This piece joins a pipette's ejector rod to the tube that pushes the tip off, and lets the user set the tube's height. Datum: the handle's foot, on the nozzle's axis. The 2 mm rod ends 3.6 mm up and 15.4 mm behind the axis, and pushes with up to 30 N over 5.5 mm. It has a groove 1.3 mm across from 12.6 to 13.9 mm, where the joint must release at a pull of about 20 N for cleaning.

The handle is open behind, from 3.7 mm behind the axis, an egg 8.6 mm in half width and 17.9 mm back; its underside rises 0.26 per mm from 10.2 mm back. Inside is a fixed shaft of 7.8 mm radius, down to -5.6 mm. The tube has an M14 x 1.25 thread up to -8.3 mm and two opposite ribs, crests at 7.7 mm radius, from -21.5 to -16.7 mm. It must click every 60° while moving 2.3 mm up or 1.7 mm down. Autoclaved; 20,000 a year.

Two of its features are springs, and steam comes often, so it is moulded in PP. The core unscrews from the thread.

The barrel clears the shaft with a bore of 8 mm radius. An arm rises from it through the handle's open back and takes the rod's end on a seat. It stands on the barrel's rim over an arc 2 mm thick and 15 mm wide, whose section modulus is about 17.5 mm³; 30 N on a 7.7 mm lever gives about 13 MPa there.

Two prongs stand beside the rod. Their ridges are 1.4 mm apart, so each springs 0.3 mm to pass the 2 mm rod. They only keep the collar on; their sloped flanks set the release, which needs measuring.

The mouth is thinned to about 0.9 mm and has a bead 1.7 mm long with six slots. The ribs press 0.07 mm into a slot and 0.18 mm on the land between, which makes the click. Above the bead the wall is relieved, so the ribs press much the same at every height.

The part in build123d (millimetres):

```python
"""Ejector collar. The rod pushes on the coupling arm between two prongs, which let go of its groove at a pull of about 20 N."""

from math import radians, sqrt, tan
from build123d import *

UP = (Align.CENTER, Align.CENTER, Align.MIN)
HEEL_Y, HEEL_SLOPE = 10.2, 0.26  # the foot rises toward the back
BORE_R = 8.6
BORE_BACK = 17.9
SOCKET_R = 7.8
EJECTOR_Y = 15.4
EJECTOR_Z = 3.6
EJECTOR_D = 2
SNAP_AT = 9
PRONG_X, PRONG_W, PRONG_L, RIDGE, RIDGE_ANGLE = 3.3, 3, SNAP_AT + 1.6, 0.3, 55
COLLAR_Z, COLLAR_R, COLLAR_TOP_Z = -20, 10.15, -0.2
ARM_W, ARM_Y, ARM_H = 15, 4, 9
HEAD_D = 14
TUBE_PITCH, TUBE_RAISE, SLOTS = 1.25, 660, 6  # it clicks through 4 mm, from 480 degrees lower to 660 higher
RIB_TOP_Z = -16.7
RIB_R = 0.5
RIB_ANGLE = 210
RIB_CENTRE = HEAD_D / 2 + 0.2
RIB_PRELOAD, RIB_LIFT, CLICK_SLOT_R = 0.07, 0.11, 2  # a rib's press in its slot, its rise on to a land, and the slot's radius
CLICK_BEAD_L, RIB_NOSE = 1.7, 0.3  # the slotted bead in the collar's mouth, and the ribs' lead-in
THREAD_Z, THREAD_TOP_Z = RIB_TOP_Z + TUBE_PITCH * TUBE_RAISE / 360, -5.9  # in the collar


def section(*points):
    """A face to revolve about z, from (radius, height) points."""
    return Face(Wire.make_polygon([(r, 0, z) for r, z in points]))


def egg(half_width, back, front=None):
    """The handle's cross-section: round in front, drawn out toward the back."""
    ends = [(0, -(front or half_width)), (half_width, 0), (0, back), (-half_width, 0)]
    return Face(Wire([Edge.make_bezier(a, (a[0] + b[0], a[1] + b[1]), b, weights=[1, sqrt(0.5), 1]) for a, b in zip(ends, ends[1:] + ends[:1])]))


def arm_outline():
    """Plan of the coupling arm that rises from the collar into the handle."""
    with BuildSketch() as outline:
        add(egg(BORE_R - 0.35, BORE_BACK - 0.35))
        with Locations((0, ARM_Y)):
            Rectangle(ARM_W, 20, align=(Align.CENTER, Align.MIN), mode=Mode.INTERSECT)
        Circle(SOCKET_R + 0.35, mode=Mode.SUBTRACT)
    return outline.face()


def under_heel(lift):
    """What lies below the rising back of the foot."""
    return Solid.extrude(Face(Wire.make_polygon([(-15, HEEL_Y, lift), (-15, HEEL_Y + 15, lift + 15 * HEEL_SLOPE), (-15, HEEL_Y + 15, -5), (-15, HEEL_Y, -5)])), (30, 0, 0))


def prong_gap():
    """The room between the coupling's two prongs: a lead-in, a ridge for the rod's groove, and a seat for its foot."""
    rod = EJECTOR_D / 2
    flank = lambda x: (x, SNAP_AT + 0.02 + (rod - x) / tan(radians(RIDGE_ANGLE)))
    side = [(rod - 0.2, 0), (rod + 0.1, 0.3), flank(rod + 0.1), flank(rod - RIDGE), (rod - RIDGE, SNAP_AT + 0.55), (rod + 0.3, PRONG_L)]
    outline = [(x, EJECTOR_Y - PRONG_W, EJECTOR_Z + z) for x, z in side + [(-x, z) for x, z in reversed(side)]]
    return Solid.extrude(Face(Wire.make_polygon(outline)), (0, 30, 0))


bore, thread, crest = SOCKET_R + 0.2, HEAD_D / 2, RIB_CENTRE + RIB_R
land, bead = crest - RIB_PRELOAD - RIB_LIFT, COLLAR_Z + CLICK_BEAD_L
# The mouth is the click's spring, drawn free. It is relieved behind its bead, so that it presses the tube's ribs alike at every height
mouth = [(crest - RIB_NOSE, THREAD_Z), (crest, THREAD_Z - RIB_NOSE), (crest + 0.03, bead + 0.8), (land - 0.01, bead), (land + 0.01, COLLAR_Z)]
with BuildPart(mode=Mode.PRIVATE) as arm:
    extrude(Pos(0, 0, COLLAR_TOP_Z) * arm_outline(), ARM_H, dir=(0, 0, 1), taper=0.6)
    revolve(section((COLLAR_R, EJECTOR_Z), (20, EJECTOR_Z), (20, ARM_H), (COLLAR_R - 0.1, ARM_H)), Axis.Z, mode=Mode.SUBTRACT)
    add(under_heel(COLLAR_TOP_Z), mode=Mode.SUBTRACT)
    with BuildPart():  # blend into the barrel
        revolve(section((COLLAR_R - 0.5, -1.2), (COLLAR_R - 0.05, -1.2), (COLLAR_R + 0.2, -0.6), (COLLAR_R + 0.8, -0.1), (COLLAR_R + 0.8, 1), (COLLAR_R - 0.5, 1)), Axis.Z)
        Box(ARM_W - 2, 20, 4, align=(Align.CENTER, Align.MIN, Align.CENTER), mode=Mode.INTERSECT)
    with BuildSketch(Plane.XY.offset(EJECTOR_Z)):
        with Locations((0, EJECTOR_Y - 0.5)):
            RectangleRounded(2 * PRONG_X, PRONG_W, 1)
    extrude(amount=PRONG_L, taper=0.6)
    add(prong_gap(), mode=Mode.SUBTRACT)
with BuildPart() as collar:
    with BuildSketch(Plane.XZ):
        with BuildLine():
            Polyline((COLLAR_R, COLLAR_TOP_Z), (bore + 0.1, COLLAR_TOP_Z), (bore, THREAD_TOP_Z), (thread, THREAD_TOP_Z), (thread, THREAD_Z), *mouth, (8.45, COLLAR_Z))
            Spline((8.45, COLLAR_Z), (9.55, -14.5), (10, -8), (COLLAR_R, COLLAR_TOP_Z), tangents=((0.3, 1), (0.012, 1)))
        make_face()
    revolve(axis=Axis.Z)
    with Locations((0, 0, COLLAR_Z)), PolarLocations(crest - RIB_PRELOAD - CLICK_SLOT_R, SLOTS, RIB_ANGLE):  # click slots
        Cone(CLICK_SLOT_R + 0.01, CLICK_SLOT_R - 0.02, CLICK_BEAD_L + 1, align=UP, mode=Mode.SUBTRACT)
    add(arm.part)

result = collar.part
```
